Under the circuit board of a flying toy, an infrared emitter and a receiver look down through the belly to find a hand, and no light may pass between them inside the body. With the board's underside as z = 0 and +y to the back, the emitter is a 3 mm LED at y = -7.6, 5.2 mm long with a 3.8 mm flange 1 mm thick. The receiver, 5 x 6.95 x 2.8 mm, is centred at y = -0.8; its 4 mm lens is at y = -1.6 and its legs, 2.54 mm apart, at y = 4.7. The belly's inside lies about 7.3 mm below the board, with a window 6.6 mm wide from y = -10.5 to 3.5. The body parts at y = 0, and its front shell slides on from the front once the shield is in place. The toy's feet flank the window and must stay out of the beam. The shield has to stay on through 1 m drops, without glue. Please plan for 500,000 a year.

Carbon-black polypropylene stops infrared, and one moulding can wall off both parts. It reaches from the board down 7.3 mm to the window, so hardly any gap is left for stray light inside the body.

The emitter sits in its own tube. A 2.94 mm bore grips the 3 mm LED, and beyond its tip the hole narrows to 2.2 mm, which trims the beam off the feet. The receiver has a box for its body and legs, with a snout in front of the lens that is open 4.1 mm wide at its tip. Walls are about 0.7 mm, but the emitter's tube thickens to 1.2 mm where it grips the LED, and to 1.7 mm where it joins the receiver's box.

A press fit alone might slip in a drop. So a rib on each side of the snout spans 8.2 mm in all, 0.8 mm past each edge of the 6.6 mm window, and the belly holds the hood up. The ribs have a chamfer to slide over the window's rim. Both chambers widen toward the board, so no side core is needed.

CAD program (CadQuery, mm):

```python
"""Sensor hood. Black walls round emitter and receiver, each apart, from the board's ground plane at z = 0 down to the belly's window."""

from math import radians, tan
import cadquery as cq

PLAY = 0.2  # across a moulded running fit
PRESS = 0.06
POST_DRAFT = 0.6
CASE_DRAFT = 0.9
WINDOW_WIDE = 6.6
LED_D, LED_FLANGE, LED_HIGH, LED_PITCH = 3, 3.8, 5.2, 2.54  # T-1
EMITTER_AT = (0, -7.6)
RECEIVER_AT, RECEIVER, RECEIVER_LEGS = (0, -0.8), (5, 6.95, 2.8), 5.5
RECEIVER_LENS, LENS_OFF = 4, 0.8
HOOD_HIGH, HOOD_T, HOOD_STOP = 7.3, 0.7, 2.2  # it reaches from the board to the belly's window; the stop keeps the beam off the feet
HOOD_LAP = 0.8  # a rib at each side stands this far over the window's rim, which keeps the hood on the emitter
LEG = 0.5


def tapered(d, high, draft=CASE_DRAFT):
    """The two radii and the height of a round post with draft that is d across at its free end."""
    return d / 2 + high * tan(radians(draft)), d / 2, high


def hood_box(grow):
    """The outline of the receiver with its legs."""
    front, back = RECEIVER_AT[1] - RECEIVER[1] / 2, RECEIVER_AT[1] + RECEIVER_LEGS + LEG
    return (
        cq.Sketch()
        .push([(RECEIVER_AT[0], (front + back) / 2)])
        .rect(2 * LED_PITCH + LEG + 2 * grow, back - front + 2 * grow)
        .reset()
        .vertices()
        .fillet(grow + 0.2)
        .reset()
    )


def hood_rooms():
    """The receiver's chamber and snout, and the emitter's tube: room for its flange, the grip on its body, and the stop."""
    flange, grip, tip = (LED_FLANGE + PLAY) / 2, (LED_D - PRESS) / 2, LED_HIGH + PLAY
    chamber = cq.Workplane("XY").placeSketch(hood_box(PLAY)).extrude(-RECEIVER[2] - PLAY)
    snout = cq.Solid.makeCone(
        *tapered(RECEIVER_LENS + PLAY / 2, HOOD_HIGH),
        pnt=cq.Vector(RECEIVER_AT[0], RECEIVER_AT[1] - LENS_OFF, 0),
        dir=cq.Vector(0, 0, -1),
    )
    tube = (
        cq.Workplane("XZ", origin=(*EMITTER_AT, 0))
        .polyline([(0, 0), (0, -HOOD_HIGH), (HOOD_STOP / 2, -HOOD_HIGH), (HOOD_STOP / 2, -tip), (grip, LED_D / 2 - tip), (grip, -1.4), (grip + PLAY, -1.1), (flange, -1.1), (flange, 0)])
        .close()
        .revolve(360, (0, 0, 0), (0, 1, 0))
    )
    return chamber.union(snout).union(tube)


def hood_ribs():
    """Across the receiver's snout, down to the belly's wall, with a lead-in for the front shell's rim."""
    high = HOOD_HIGH - PLAY / 2
    draft = 2 * high * tan(radians(POST_DRAFT))
    return (
        cq.Workplane("XY", origin=(RECEIVER_AT[0], RECEIVER_AT[1] - LENS_OFF, 0))
        .rect(WINDOW_WIDE + 2 * HOOD_LAP + draft, HOOD_T + draft)
        .extrude(-high, taper=POST_DRAFT)
        .faces("<Z")
        .edges("<Y")
        .chamfer(PLAY)
    )


receiver_snout = cq.Solid.makeCone(
    *tapered(RECEIVER_LENS + PLAY / 2 + 2 * HOOD_T, HOOD_HIGH),
    pnt=cq.Vector(RECEIVER_AT[0], RECEIVER_AT[1] - LENS_OFF, 0),
    dir=cq.Vector(0, 0, -1),
)
emitter_tube = cq.Solid.makeCone(
    LED_FLANGE / 2 + PLAY + HOOD_T,
    HOOD_STOP / 2 + HOOD_T + 0.1,
    HOOD_HIGH,
    pnt=cq.Vector(*EMITTER_AT, 0),
    dir=cq.Vector(0, 0, -1),
)
web = cq.Workplane("XY", origin=(*EMITTER_AT, -RECEIVER[2])).box(
    2 * HOOD_T, LED_D, RECEIVER[2], centered=(True, False, False)
)

hood = (
    cq.Workplane("XY")
    .placeSketch(hood_box(PLAY + HOOD_T + 0.05))
    .extrude(-(RECEIVER[2] + PLAY + HOOD_T), taper=CASE_DRAFT)
    .union(receiver_snout)
    .union(emitter_tube)
    .union(web)
    .union(hood_ribs())
    .cut(hood_rooms())
)

result = hood
```
